A drone's battery slides in from the rear, under a flat aluminium plate. Two of these, one near each side, keep it from lifting.

- The pack is 240 mm long and weighs 6.3 kg. It rests on a tray, with its top 8.5 mm below the plate.
- Nuts and stud ends stand up to 5 mm below the plate and mustn't scrape the pack.
- The plate has two 3.4 mm holes for each piece, 120 mm apart along the pack's path. Screws come down from above.
- The pack may arrive slightly high and has to find its own way in.
- In rough air it pushes up with twice its weight, 62 N on each piece.
- It is changed many times a day, in dust and damp.
- Yearly need: 600.

The pack slides along this piece many times a day, so it is acetal, which is slippery, takes up little water and doesn't scratch the case.

A plain strip is enough: 15.9 mm wide and 7.94 mm thick, both stock sizes. That leaves about 0.5 mm over the pack, so it slides freely but can hardly lift, and the stud ends stay well clear. The strip is about 233 mm long on its underside, where the pack bears, so it guides nearly the whole pack and spreads the 62 N.

The rear end is sawn at 30° and forms a ramp that pushes a high pack down. The other end is square. Two M3 threads, 120 mm apart, take the screws from above.

Two saw cuts and two tapped holes in a jig make the part, with no tooling.

CAD program (build123d, mm):

```python
"""Battery rail. Under the lower plate; it keeps the battery down, and off the screws there. Its ramp leads the battery in."""

import math
from build123d import *

RAIL_W, RAIL_T, RAIL_L, RAIL_RAMP = 15.875, 7.938, 240, 30  # two rails hold the battery down, 0.5 over its top
RAIL_SCREWS = 120


def cos(angle):
    return math.cos(math.radians(angle))


def tan(angle):
    return math.tan(math.radians(angle))


def corners(points):
    """Each corner of a closed polygon with the unit vectors of the sides that reach it and leave it."""
    spots = [Vector(p[0], p[1]) for p in points]
    return [(b, (b - a).normalized(), (c - b).normalized()) for a, b, c in zip(spots[-1:] + spots, spots, spots[1:] + spots)]


def outline(points, plane=Plane.XY):
    """A face from corners (x, y), or (x, y, radius) where they are rounded."""
    ends = []
    for point, (b, u, v) in zip(points, corners(points)):
        radius, turn = (*point, 0)[2], u.get_angle(v)
        run = radius * tan(turn / 2)
        ends.append((b - u * run, b + (v - u).normalized() * radius * (1 / cos(turn / 2) - 1), b + v * run) if radius else (b,))
    edges = []
    for here, then in zip(ends, ends[1:] + ends):
        if len(here) == 3:
            edges.append(Edge.make_three_point_arc(*here))
        if (then[0] - here[-1]).length > 1e-6:
            edges.append(Edge.make_line(here[-1], then[0]))
    face = Face(Wire(edges))
    return plane * (face if face.normal_at().Z > 0 else -face)


def four(x, y):
    return [(x, y), (-x, y), (-x, -y), (x, -y)]


side = [(way * RAIL_L / 2 + z / tan(RAIL_RAMP) * (way > 0), z) for way, z in four(1, RAIL_T / 2)]
with BuildPart() as rail:
    extrude(outline(side, Plane.XZ), amount=RAIL_W / 2, both=True)
    with GridLocations(RAIL_SCREWS, 0, 2, 1):
        Hole(3 / 2)  # M3

result = rail.part
```
